A rigid line is wanted from a press brake's pump to its valve block, 200 a year, for 19.6 l/min and up to 230 bar. With the centre of the pump's elbow as zero, the elbow's socket faces right and the tube seats 16 mm from the centre; in the block's union it seats 93 mm to the left, 510 mm forward and 145 mm up, and that socket faces right as well. Both take 20 mm tube and their nuts cover the last 22 mm of it. Between them lies the tank, whose lid and cable bundles reach 95 mm above the elbow's centre.

Both sockets face right, so the pipe has to leave to the right and come back from the right. I run it 108 mm out, 145 mm up, 510 mm forward over the tank and 217 mm back to the block. That is three 90 degree bends, each in a new plane.

Rising before it goes forward puts its underside 135 mm above the elbow's centre, 40 mm clear of the cables.

At 50 mm bend radius the first leg keeps 58 mm straight, 36 mm more than the fitting covers. The rise keeps 45 mm between its two bends for the bender to grip.

A 2.5 mm wall leaves a 15 mm bore and 1.8 m/s. Its stress at 230 bar is 23 x 20 / 5 = 92 N/mm², fine for S235. It is seamless precision tube, about 916 mm long before bending, and zinc plated.

The part in CadQuery (millimetres):

```python
"""Pump pipe."""

import cadquery as cq

TANK_Z = 1710
TANK_H = 252
TANK_TOP_T = 8
DECK = TANK_Z + TANK_H + TANK_TOP_T
PUMP_Y = 1090
PUMP_Z = TANK_Z + 132
BELL_L = 150
PUMP_HALF = 55
PUMP_PORT = 76
PUMP_X = BELL_L + PUMP_PORT
MAIN_PIPE = (20, 2.5, 50)  # outside, wall, bend radius
ELBOW_H = 22
PIPE_SEAT = 16
MANIFOLD_Y = 560
MANIFOLD_HALF = 95
MANIFOLD_PAD_T = 20
INLET_Y = 20
LEVEL_P = 74
MANIFOLD_Z, PUMP_PIPE_X = DECK + MANIFOLD_PAD_T, 350
PUMP_OUTLET = (PUMP_X + PIPE_SEAT, PUMP_Y, PUMP_Z + PUMP_HALF + ELBOW_H)


def rounded_path(points, radius):
    """Straight lines through points, with an arc at each corner."""
    return cq.Wire.makePolygon(points).fillet(radius)


def pipe(points, size):
    d, wall, r = size
    return (
        cq.Workplane("YZ", origin=points[0])
        .circle(d / 2)
        .circle(d / 2 - wall)
        .sweep(rounded_path(points, r))
    )


def pipe_run():
    """The pipe's corners, measured from its first end, and its size."""
    inlet = (MANIFOLD_Y + INLET_Y, MANIFOLD_Z + LEVEL_P)
    points = [
        PUMP_OUTLET,
        (PUMP_PIPE_X, *PUMP_OUTLET[1:]),
        (PUMP_PIPE_X, PUMP_Y, inlet[1]),
        (PUMP_PIPE_X, *inlet),
        (MANIFOLD_HALF + ELBOW_H + PIPE_SEAT, *inlet),
    ]
    return [cq.Vector(*p) - cq.Vector(*points[0]) for p in points], MAIN_PIPE


result = pipe(*pipe_run())
```
